- Link between shoulder and elbow of a small robot arm, 190 mm from axis to axis.
- Datum: shoulder axis at (0, 0), elbow axis at (190, 0). Both joints lie against the same side, the plane z = 0.
- Shoulder disc: radius 40 mm, two cheeks that run along x, 40.3 mm apart across y, screw holes for 2.9 mm tapping screws at (±34.5, ±13.5).
- Elbow housing: rounded end of radius 30 mm about x = 215, and another about x = 165, so it reaches back to x = 135. The cable passes its face by a notch about 12 x 5 mm at (164, 2.5) and by the hollow shaft at (190, 0), which turns flush with the face in a bearing ring about 19 mm across. M4 nuts lie behind its face at (190 ± 20.5, ±13.5), with 5 mm pin holes at (223, -15) and (157, 15).
- A 4.6 mm cable comes out of the shoulder's axis and goes on to the elbow. Its plug coupling, 25 x 10 x 9.8 mm, must be housed in the link and be within reach until the elbow is fitted.
- Load: 13.7 N m of bending in the x-y plane at the shoulder, and about 2 N m of twist.
- Indoors, handled by pupils. 150 a year.

Twist and a hidden cable both ask for a closed section. I take 6063-T6 tube, 40 x 15 with a 1.5 mm wall: it fits between the cheeks, and its 12 mm inside holds the coupling.

Bending is light. At the shoulder's screw holes the section modulus is about 1,200 mm³, so 13.7 N m gives 11 MPa.

The tube is sawn, milled from both sides and powder coated. Screws clamp only the inner wall, since pulling on the outer one would crush the tube. The outer wall has access holes for the driver, 6.2 mm at the shoulder and 8 mm at the elbow.

Both axes have 20 mm holes for the cable. A slot 12 mm wide in the inner wall lets the coupling be mated and pushed back into the tube; the elbow then covers it. Two 5 mm pin holes fix the elbow's angle. The ends are rounded to follow disc and housing, so no corners stick out.

The part in FreeCAD (millimetres):

```python
"""Upper arm."""

import math

import FreeCAD as App
import Part
from FreeCAD import Vector

UPPER_ARM = 190
LOOP_SLOT = 12
DRUM_R = 40
LOBE_R = 30
LOBE_X = 25
END_HOLE_X = 20.5
END_HOLE_Y = 13.5
CLOCK_PIN_D = 5
END_PIN_AT = (33, 15)
TUBE_W, TUBE_H, TUBE_WALL, TUBE_END_R, AXIS_HOLE_D, ACCESS_D = 40, 15, 1.5, 37.5, 20, 6.2
LINK_HOLE_X, LINK_HOLE_Y = 34.5, 13.5
END_ACCESS_D, CABLE_SLOT_L = 8, 36
CLEAR = {3: 3.4, 4: 4.5, 5: 5.5}


def four(x, y):
    return [(x, y), (-x, y), (-x, -y), (x, -y)]


LINK_HOLES = four(LINK_HOLE_X, LINK_HOLE_Y)
END_HOLES = four(END_HOLE_X, END_HOLE_Y)
END_PINS = [END_PIN_AT, (-END_PIN_AT[0], -END_PIN_AT[1])]
ARM_PINS = [(UPPER_ARM + x, -y) for x, y in END_PINS]


def round_ended(x1, r1, x2, r2, width):
    """A face along X with straight sides, and ends rounded about x1 and x2."""
    y = width / 2
    left = x1 - math.sqrt(r1**2 - y**2)
    right = x2 + math.sqrt(r2**2 - y**2)
    a, b = Vector(left, -y, 0), Vector(right, -y, 0)
    c, d = Vector(right, y, 0), Vector(left, y, 0)
    edges = [
        Part.LineSegment(a, b).toShape(),
        Part.Arc(b, Vector(x2 + r2, 0, 0), c).toShape(),
        Part.LineSegment(c, d).toShape(),
        Part.Arc(d, Vector(x1 - r1, 0, 0), a).toShape(),
    ]
    return Part.Face(Part.Wire(edges))


def link_outline(length, radius, far_end=None):
    """A link seen along its axes, with round ends; far_end is (middle, radius) if the two differ."""
    middle, far = far_end or (length, radius)
    return round_ended(0, radius, middle, far, TUBE_W)


def hole(x, y, radius):
    """A cutter through the whole tube."""
    return Part.makeCylinder(radius, TUBE_H + 2, Vector(x, y, -1))


def counter_bore(x, y, radius, bore_radius):
    """Cutters for a hole in the inner wall, reached through the outer one."""
    return [hole(x, y, radius), Part.makeCylinder(bore_radius, TUBE_H, Vector(x, y, TUBE_WALL))]


def link_tube(length, discs, far_end=None):
    """A tube along X with its inner wall on z = 0. At each disc that wall stands out, and is reached through the outer one."""
    tube = link_outline(length, DRUM_R, far_end).extrude(Vector(0, 0, TUBE_WALL))
    tube = tube.fuse(link_outline(length, TUBE_END_R, far_end).extrude(Vector(0, 0, TUBE_H))).removeSplitter()
    inner_w = TUBE_W - 2 * TUBE_WALL
    tube = tube.cut(Part.makeBox(4 * length, inner_w, TUBE_H - 2 * TUBE_WALL, Vector(-2 * length, -inner_w / 2, TUBE_WALL)))
    cutters = [hole(x, 0, AXIS_HOLE_D / 2) for x in (0, length)]
    for at in discs:
        for x, y in LINK_HOLES:
            cutters += counter_bore(at + x, y, 3.2 / 2, ACCESS_D / 2)  # those nearest the shoulder's end notch the outer wall, for the driver
    tube = tube.cut(cutters)
    # the cable's coupling goes in by this slot, which the next module covers
    slot = round_ended(length - CABLE_SLOT_L, LOOP_SLOT / 2, length, LOOP_SLOT / 2, LOOP_SLOT)
    return tube.cut(slot.extrude(Vector(0, 0, TUBE_WALL))).removeSplitter()


tube = link_tube(UPPER_ARM, (0,), (UPPER_ARM + LOBE_X, LOBE_R))
cutters = [hole(x, y, CLOCK_PIN_D / 2) for x, y in ARM_PINS]
for x, y in END_HOLES:
    cutters += counter_bore(UPPER_ARM + x, y, CLEAR[4] / 2, END_ACCESS_D / 2)

result = tube.cut(cutters).removeSplitter()
Part.show(result)
```
